Coolant pours over the edge of a rotary grinder's magnetic chuck. Below it are two flat joints and then an oil pan, and the water must not creep in to them. We need a ring round the chuck that throws the water clear.

Heights are measured down from the chuck's face. The chuck's edge is 1,067 mm in diameter down to a shoulder at 38, and 1,073 from there to its underside at 90. A plate 1,060 across follows, to 110, then an iron carrier 1,052 across, to 163. The oil pan's wall, further down, has a radius of 415, but on one side it bulges out to radius 544, round the pinion that drives the chuck.

The chuck turns at up to 33 rpm. Now and then its face is ground down in place, by a wheel that sweeps out to radius 539; it must not meet the ring. Guards and trays leave room to radius 600 and to 150 below the face. The ring carries no work. Forty a year.

Water clings to a surface and follows it inward, so the ring ends in a free edge outside both joints and the oil pan. Its hanging wall is 8 mm thick and 1,130 mm across outside. It ends 118 mm below the face, past both joints, and hangs 31 mm clear of the carrier. Drops leave it at radius 557 or more. That is 13 mm outside the oil pan's bulge, and far outside the rest of the pan.

The upper 30 mm is a solid band that bridges the distance from the chuck's edge to that wall. It sits on the shoulder, which sets its height. Its top is then 8 mm below the face, so the chuck can be reground several times before the wheel, which overhangs the edge by 5.5 mm, comes near it.

The bore is 0.08 mm smaller than the chuck. That stretches the ring by only 0.08 / 1,067 x 210,000 = 16 N/mm², so retaining compound helps to hold it. S235 is enough. A rolled ring, turned on the vertical lathe, needs no seam and no special tooling.

The part in FreeCAD (millimetres):

```python
"""Chuck skirt. Z points up from the ring's top, which lies 8 mm below the chuck's face."""

import math
import FreeCAD as App
import Part
from FreeCAD import Vector

CHUCK_D = 1067
SKIRT_R = 565
SKIRT_H = 110
SKIRT_SEAT = 30
UP = Vector(0, 0, 1)

bore = CHUCK_D / 2 - 0.04
radius = 6
mid = radius * (1 - math.sqrt(0.5))

rounding = Part.Arc(
    Vector(SKIRT_R - radius, 0, 0),
    Vector(SKIRT_R - mid, 0, -mid),
    Vector(SKIRT_R, 0, -radius),
).toShape()
lines = Part.makePolygon([
    Vector(SKIRT_R, 0, -radius),
    Vector(SKIRT_R, 0, -SKIRT_H),
    Vector(SKIRT_R - 8, 0, -SKIRT_H),
    Vector(SKIRT_R - 8, 0, -SKIRT_SEAT),
    Vector(bore + 1, 0, -SKIRT_SEAT),
    Vector(bore, 0, 1 - SKIRT_SEAT),
    Vector(bore, 0, 0),
    Vector(SKIRT_R - radius, 0, 0),
])
profile = Part.Face(Part.Wire([rounding] + lines.Edges))

result = profile.revolve(Vector(0, 0, 0), UP, 360)
Part.show(result)
```
